We need the soft strip that presses a ukulele's strings onto a flat fingerboard, in a capo's straight jaw. It sees up to 55 N, and sweat.

Datum: the tip end of the jaw's flat seat, x along the seat toward the hinge. The seat is 49.3 mm long and 11 mm wide. A central groove, 4 mm wide at the seat and narrowing 2° per side, starts at x = 4, is 3.3 mm deep at x = 19 and 6.7 mm deep at x = 48, where it ends square. Its inner corners have 0.6 mm radii.

When the capo is shut, a notch in the opposite pad rests on this strip's lower hinge-end corner with about 24 N. That corner must lie at x = 47.0, 3.8 mm below the seat, and the end face must lean 20° from there toward the hinge. Necks are up to 38 mm wide. Quantity: 200,000 a year.

The strip has to yield round strings of different thickness and spring back, so I use silicone. The corner that the other pad rests on fixes the thickness at 3.8 mm and the face at 47 mm, which leaves 9 mm spare on the widest neck. With the end leaning 20°, the back is 48.4 mm long.

I make it 9 mm wide, 1 mm inside the jaw on each side, so that it does not overhang. All edges away from the back are rounded by 0.5 mm.

A hollow behind the strip would let it sag under the strings. The back therefore carries a wedge-shaped key that fills the groove to its floor, less 0.03 to 0.05 mm all round for glue. The key also takes the shear; the whole back is primed and bonded with cyanoacrylate.

It is compression moulded, with the tool parted at the back, so no flash lies on the string face.

CAD program (OpenSCAD, mm):

```openscad
// String pad. Its back lies on y = 0, from the jaw's tip along x.

$fn = 96;

WIDTH = 11;
DRAFT = 1;
CORE_REACH = 20;  // the key's blank runs out this far, past the pad's back, and is trimmed there
CORE_RADIUS = 0.6;
GROOVE_WIDTH = 4;  // takes a pad's key
GROOVE_DRAFT = 2;
// The jaw's points and angles are taken in the capo's own axes, with the hinge's pivot at the origin
JAW_TIP = [-53.8, -5.1];
JAW_ANGLE = 3.5;
STRING_SLIDE = 197;  // the way that the core of the jaw's groove draws
JAW_CORE = [[-35, -0.6], [-6.3, 4.5], [-6.1, -2.8]];  // the floor of the pad's groove
PAD_WIDTH = WIDTH - 2;
PAD_ROUND = 0.5;
GLUE_LINE = 0.05;  // round the key; a little less on its sloping floor
STRING_PAD_LENGTH = 48.4;
STRING_PAD_THICK = 3.8;
STRING_PAD_SLANT = 20;
eps = 0.01;

function polar(length, angle, start = [0, 0]) = start + length * [cos(angle), sin(angle)];

// A point in the capo's axes, taken into the pad's
function in_jaw_frame(p) =
    let (d = p - JAW_TIP)
    [d.x * cos(JAW_ANGLE) + d.y * sin(JAW_ANGLE), d.y * cos(JAW_ANGLE) - d.x * sin(JAW_ANGLE)];

// The corners of a convex outline, moved in by r from both of their sides
function inset(points, r) =
    let (n = len(points))
    [for (i = [0 : n - 1])
        let (
            p = points[i],
            a = points[(i + n - 1) % n] - p,
            b = points[(i + 1) % n] - p,
            u = a / norm(a),
            v = b / norm(b)
        )
        p + r * (u + v) / abs(cross(u, v))];

STRING_PAD_CORNER = [STRING_PAD_LENGTH - STRING_PAD_THICK * tan(STRING_PAD_SLANT), -STRING_PAD_THICK];

// The string pad's key, smaller than the straight jaw's groove by the gap. It fills the groove to its floor.
module string_key(gap = 0) {
    floor = [for (p = JAW_CORE) p - [gap, gap]];
    outline = concat(floor, [
        polar(CORE_REACH, STRING_SLIDE + DRAFT, floor[2]),
        polar(CORE_REACH, STRING_SLIDE - DRAFT, floor[0])
    ]);
    blank = [for (p = outline) in_jaw_frame(p)];

    // The flanks have the groove's width at y = 0 and narrow inward
    half = GROOVE_WIDTH / 2 - gap;

    intersection() {
        hull()
            for (p = inset(blank, CORE_RADIUS), side = [-1, 1])
                translate([p.x, p.y, side * (half - p.y * tan(GROOVE_DRAFT) - CORE_RADIUS / cos(GROOVE_DRAFT))])
                    sphere(r = CORE_RADIUS);
        // Reaches just into the pad's back
        translate([0, -eps, -WIDTH / 2])
            cube([STRING_PAD_LENGTH, WIDTH + eps, WIDTH]);
    }
}

// Rounded all over, then cut flat at the back to leave its edges sharp
module pad() {
    rise = 2 * PAD_ROUND;
    outline = [
        [0, rise],
        [0, -STRING_PAD_THICK],
        STRING_PAD_CORNER,
        [STRING_PAD_LENGTH + rise * tan(STRING_PAD_SLANT), rise]
    ];
    difference() {
        hull()
            for (p = inset(outline, PAD_ROUND), side = [-1, 1])
                translate([p.x, p.y, side * (PAD_WIDTH / 2 - PAD_ROUND)])
                    sphere(r = PAD_ROUND);
        translate([-1, 0, -WIDTH / 2])
            cube([STRING_PAD_LENGTH + 2, WIDTH, WIDTH]);
    }
}

union() {
    pad();
    // Key
    string_key(GLUE_LINE);
}
```
